In a robot joint's brake, a steel star sits loose on the motor shaft between two of these, pressed together by a wave spring. When a pin stops the star at speed, the shaft must slip instead of breaking the gears.

- Shaft: 24 mm, with a flat 11 mm from the axis. The parts must turn with it. The first one rests on a shoulder of 25 mm diameter, and the spring presses from the other end.
- Star: bore 24.3 mm.
- Spring: 31 mm outside; 100, 290 or 600 N depending on the joint.
- Slip torque: 7 N mm per newton of spring, steady and without seizing.
- Axial room: 1 mm each.
- The pin's tip comes within 16.6 mm of the axis.
- 3,600 a year.

Steel on steel would gall when it slips dry, so these are phosphor bronze, taken here at a friction of 0.25. Two faces, evenly pressed on a mean radius of 14 mm, give 2 x 0.25 x 14 = 7 N mm per newton, as asked.

The outside is 31 mm. That backs the whole spring and stays 1.1 mm inside the dropped pin. At 600 N the contact pressure on the star is about 2 MPa where the washer is backed over its whole width.

The shaft's shoulder alone can't back the first washer like that: it reaches only the inner 0.4 mm of its 3.4 mm. An even 600 N would dish the 1 mm sheet by about 0.2 mm, so the star would bear near the bore, at up to about 20 MPa, and the pair would hold only about 6.6 N mm per newton. So I ask the shaft's designer to cut the shoulder 4 mm lower, and to put a steel ring 4 mm thick, 31 mm outside and 24.2 mm inside, between it and the first washer. The brake needs both; the washers keep their shape and place.

The ring must be much stiffer than the star, which is 2.5 mm thick, or the two dish together and the star still bears near the bore. At 4 mm it takes about four fifths of the bending. The star's load then centres within 0.3 mm of the mean radius, at up to about 3 MPa, and the pair holds about 6.9 N mm per newton, within 2% of the 7 asked. The ring clears the housing and the outer ring of the bearing below it by 1 mm.

A D-shaped bore with 0.1 mm of play keys each washer to the shaft. At the strongest spring each one passes 2.1 N m, which puts about 440 N on the end of the flat, so I use hard-rolled sheet. Laser cutting makes disc and bore in one go from 1 mm sheet, and tumbling removes the burr that would otherwise score the star.

The model, in OpenSCAD:

```openscad
// Friction washer. Keyed to the rotor. A pair, at friction 0.25 on a radius of 14, holds 7 N mm for each newton of the spring.

$fn = 96;
eps = 0.01;

SHAFT_TAIL_D = 24;
SHAFT_FLAT = 1;
FRICTION_WASHER = [31, 1];

// A bore with one flat, to be cut through a piece from z0 to z1.
module flat_bore(r, flat, z0, z1) {
    translate([0, 0, z0 - eps])
        linear_extrude(z1 - z0 + 2 * eps)
            intersection() {
                circle(r);
                translate([-r - 1, -r - 1])
                    square([r + 1 + flat, 2 * r + 2]);
            }
}

d = FRICTION_WASHER[0];
t = FRICTION_WASHER[1];

difference() {
    cylinder(d = d, h = t);
    flat_bore(SHAFT_TAIL_D / 2 + 0.1, SHAFT_TAIL_D / 2 - SHAFT_FLAT + 0.1, 0, t);
}
```
